Four steel tabs stand out from a jug's neck. The plastic collar has to catch under them, but it is moulded on straight cores and can't have inward hooks itself. Your part goes into the collar and does the catching.

Zero is the underside of the tabs. They are 90 degrees apart, 30 degrees long and reach 69.0 mm diameter; between them the neck's flange is 64.6 mm. The collar offers a 72 mm bore, open below, with a roof at zero from 70 mm diameter outward; inside that it is open above zero, where the tabs sit. Four ribs, 1.4 mm wide, run down past the tabs to 1.2 mm below that roof, each just clockwise of a tab's final place, from 33 mm radius outward. There is 8 mm of free height below zero.

The collar goes on 45 degrees short, turns anticlockwise, squeezes a rubber seal on the way and should click home. The lock then bears 155 N, at up to 100 °C. Yearly need: 200,000.

A flat PP ring with four inward lugs drops into the bore from below and is welded there. Ultrasonic welding suits a round joint at this volume: the rim is moulded 0.14 mm a side too large, and that melts.

The lugs reach in to 65.2 mm diameter. They overlap the tabs by 1.9 mm and clear the flange by 0.3 mm. Under 155 N the contact pressure is about 1.2 MPa, low enough for hot PP. Ring and lugs are 3 mm high.

Each lug starts with a 20 degree ramp whose front edge lies 1.5 mm below the tab, so turning draws the collar down against the seal. The ramp ends in a pip 0.35 mm high. The tab drops in behind it, which gives the click and resists turning back.

Notches for the collar's four ribs set the ring's angle before welding. A two-plate mould is enough.

CAD program (CadQuery, mm):

```python
"""Lock ring. Four bayonet lugs. A ramp on each draws the collar down onto its gasket, and the tab drops in behind the ramp's top.
A piece of its own, so that the collar's core need not collapse.
Heights are from the table under the jug: the underside of the tabs, the brief's zero, is at z = TAB_Z."""

import cadquery as cq

TABS, TAB_R, TAB_Z, TAB_ARC, FLANGE_R = 4, 34.5, 158.2, 30, 32.3  # the steel tabs and flange on the jug's neck
WALL = 2
RIB_T = 1.4
DRAFT = 1
PLAY = 0.2
LEAD = 0.4
LEDGE_Z = 169
LOCK_R, LOCK_H, LUG_R = 36, 3, FLANGE_R + 0.3  # the lock ring and its lugs, which lie under the steel tabs
LUG_RAMP = 10
LUG_PIP = 0.35


def sector(rows, start, arc):
    return (
        cq.Workplane("XZ")
        .polyline(rows)
        .close()
        .revolve(arc, (0, 0, 0), (0, 1, 0))
        .rotate((0, 0, 0), (0, 0, 1), start)
    )


def tab_stop(play=0):
    """Rib inside the collar: it ends the bayonet's turn, and keys the lock ring."""
    return (
        cq.Workplane("XY", origin=(LOCK_R - WALL + 0.7, -RIB_T / 2 - PLAY, TAB_Z - 1.2 - play))
        .rect(3.4 + 12 * play, RIB_T + 2 * play)
        .extrude(LEDGE_Z - TAB_Z, taper=-0.6 * DRAFT)
    )


melt = 0  # drawn as welded; the ring is moulded with 0.14

bore, low, ramp = TAB_R + 0.25, TAB_Z - LOCK_H, TAB_ARC + 0.5
under = [(bore + 0.2, low), (LUG_R - 0.05, low)]
ramp_cut = (
    cq.Workplane("XY")
    .box(20, 20, 5, centered=(True, True, False))
    .rotate((0, 0, 0), (1, 0, 0), -2 * LUG_RAMP)
    .translate((TAB_R, 0, TAB_Z + LUG_PIP))
    .rotate((0, 0, 0), (0, 0, 1), ramp + 1.5)
)
lug = (
    sector([(LUG_R, TAB_Z + LUG_PIP), (bore + 0.15, TAB_Z + LUG_PIP), *under], ramp, LUG_RAMP)
    .cut(ramp_cut)
    .union(sector([(LUG_R, TAB_Z), (bore + 0.15, TAB_Z), *under], -6, ramp + 6))
)

part = (
    cq.Workplane("XZ")
    .polyline([
        (bore + 0.05, TAB_Z),
        (LOCK_R + melt - LEAD, TAB_Z),
        (LOCK_R + melt, TAB_Z - LEAD),
        (LOCK_R + melt + 0.05, low),
        (bore, low),
    ])
    .close()
    .revolve(360, (0, 0, 0), (0, 1, 0))
)
for i in range(TABS):
    part = part.union(lug.rotate((0, 0, 0), (0, 0, 1), i * 360 / TABS))
stop = tab_stop(PLAY / 2)
for i in range(TABS):
    part = part.cut(stop.rotate((0, 0, 0), (0, 0, 1), i * 360 / TABS))

result = part
```
